- Carries four plug connections between two cable harnesses behind a robot's elbow.
- Each is an M12 panel socket with an M16 neck; allow 20 mm between centres for the nuts.
- Plugs come from both sides, along the line of the mounting threads.
- Mounting: two M5 threads, 14 mm apart, in a flat face. Datum: midway between them.
- The same two screws also clamp a second bracket, 3 mm thick, on top of this one. It takes up 13 mm each way from the datum along the thread line, and stands 85 mm off the face. Its upright lies 18 to 21 mm from the thread line, on the sockets' side.
- The sockets should lie 30 to 55 mm to the side of the thread line, where a hand can reach them, and within 75 mm of the face.
- Pushing in a plug takes about 50 N.
- Indoor use, 1,500 a year.

The plugs enter along the thread line, so the sockets need a plate that stands square to it, and that plate must miss the second bracket. A single bend does it. The foot lies under the second bracket, and the upright plate rises 22 mm from the datum, 9 mm past that bracket's edge.

From the bend the plate continues sideways as a blade. Its four 16.2 mm holes are staggered, at 36 and 51 mm from the thread line and 24 to 69 mm from the face. The closest two are 21 mm apart, which leaves room for the nuts in a small area.

The sheet is 3 mm S355, laser-cut, tumbled and powder coated. Pushing 50 N into the outermost socket bends the 26 mm wide root with 50 x 69 = 3,450 N mm, about 88 MPa. The 16 mm high neck of the blade sees a similar stress, mostly from twist. Neither needs a rib.

The model, in CadQuery:

```python
"""Socket bracket. The mounting face is z = 0 and the thread line runs along x; the datum midway between the threads is at (25, -5, 0)."""

import cadquery as cq

CLEARANCE = {3: 3.4, 4: 4.5, 5: 5.5, 6: 6.6, 8: 9, 10: 11, 12: 13.5, 16: 17.5}
BRACKET_THICK = 3
BEND_RADIUS = 6
SOCKET_HOLE = 16.2  # for the M16 x 1.5 neck of an M12 panel socket
WRIST_SOCKETS = {"J5 power": (31, 39), "J5 encoder": (46, 24), "J6 encoder": (46, 54), "J6 power": (31, 69)}
WIDTH, FOOT, LEG, BOLT = 26, 40, 20, 5
HOLES = [(18, -5), (32, -5)]
BLADE = [(0, 12), (58, 12), (58, 66), (43, 81), (19, 81), (19, 28), (0, 28)]


def bracket_blade():
    sockets = (
        cq.Workplane("YZ")
        .pushPoints(list(WRIST_SOCKETS.values()))
        .circle(SOCKET_HOLE / 2)
        .extrude(BRACKET_THICK)
    )
    return (
        cq.Workplane("YZ")
        .polyline(BLADE)
        .close()
        .extrude(BRACKET_THICK)
        .edges("|X")
        .fillet(2)
        .cut(sockets)
    )


def angle_bracket():
    bend = BRACKET_THICK + BEND_RADIUS
    angle = (
        cq.Workplane("XZ")
        .moveTo(FOOT, 0)
        .lineTo(FOOT, BRACKET_THICK)
        .lineTo(bend, BRACKET_THICK)
        .tangentArcPoint((BRACKET_THICK, bend), relative=False)
        .lineTo(BRACKET_THICK, LEG)
        .lineTo(0, LEG)
        .lineTo(0, bend)
        .tangentArcPoint((bend, 0), relative=False)
        .close()
        .extrude(WIDTH / 2, both=True)
    )
    holes = cq.Workplane("XY").pushPoints(HOLES).circle(CLEARANCE[BOLT] / 2).extrude(BRACKET_THICK)
    return angle.union(bracket_blade()).cut(holes)


result = angle_bracket()
```
